A small air piston needs one part that runs on the cylinder wall, so that its aluminium hub never does.

- Cylinder: 6 mm bore, honed and hard anodised, greased once for 5 million strokes at up to 500 mm/s.
- Hub: a 3.35 mm boss, 3.4 mm long, that ends at a 5.7 mm shoulder. The part goes on from the boss's free end up to the shoulder and must stay there. A magnet 2 mm thick, ±0.1, follows it on the same boss.
- The rod has a bush further forward. By itself, it would let the piston move about 0.07 mm off centre before the rod cocked. The part must touch the wall before that.
- Side load: about 6 N.
- No copper alloys, no PTFE.
- Yearly need: 10,000.

Acetal runs on a greased anodised wall without the banned metals or PTFE. The running face has to be true to the hole, so both are turned in one chucking.

The outside is turned to 5.93 mm and swells to about 5.95 mm on the boss, which lets the piston move about 0.025 mm off centre before it touches. That is about a third of what would cock the rod in its bush, so this ring takes the side load first. The hub, at 5.7 mm, stays clear.

The width is 1.2 mm, since the boss has 1.3 mm left beside the thickest magnet. With both outer edges broken by 0.1 mm, 1 mm of face runs on the wall, and 6 N over 1 x 5.93 mm is about 1 MPa.

The 3.32 mm hole presses 0.03 mm on the boss. Only one end of it is chamfered. That end goes on first and clears the corner at the shoulder.

The part in build123d (millimetres):

```python
"""Guide ring. Its chamfered bore goes on first, and clears the root of the boss."""

from build123d import *

BORE = 6
EDGE = 0.1  # broken edges of the turned pieces
MAGNET_BORE = 3.5
MAGNET_PLAY = 0.15
GUIDE_RING_D, GUIDE_RING_WIDTH, GUIDE_RING_PRESS = BORE - 0.07, 1.2, 0.03  # it bears before the rod can cock in the bush
BOSS_D = MAGNET_BORE - MAGNET_PLAY
ON_FACE = (Align.CENTER, Align.CENTER, Align.MIN)


def round_section(d, start, end, mode=Mode.ADD):
    """A diameter between two places on the axis."""
    with Locations((0, 0, start)):
        Cylinder(d / 2, end - start, align=ON_FACE, mode=mode)


def rims(piece, *places):
    """The circular edges at the given (diameter, z)."""
    circles = piece.edges().filter_by(GeomType.CIRCLE)
    return [e for e in circles if any(abs(2 * e.radius - d) < 1e-4 and (e.arc_center - Vector(0, 0, z)).length < 1e-4 for d, z in places)]


bore = BOSS_D - GUIDE_RING_PRESS
with BuildPart() as guide:
    round_section(GUIDE_RING_D, 0, GUIDE_RING_WIDTH)
    round_section(bore, 0, GUIDE_RING_WIDTH, Mode.SUBTRACT)
    chamfer(rims(guide, (GUIDE_RING_D, 0), (GUIDE_RING_D, GUIDE_RING_WIDTH), (bore, 0)), EDGE)

result = guide.part
```
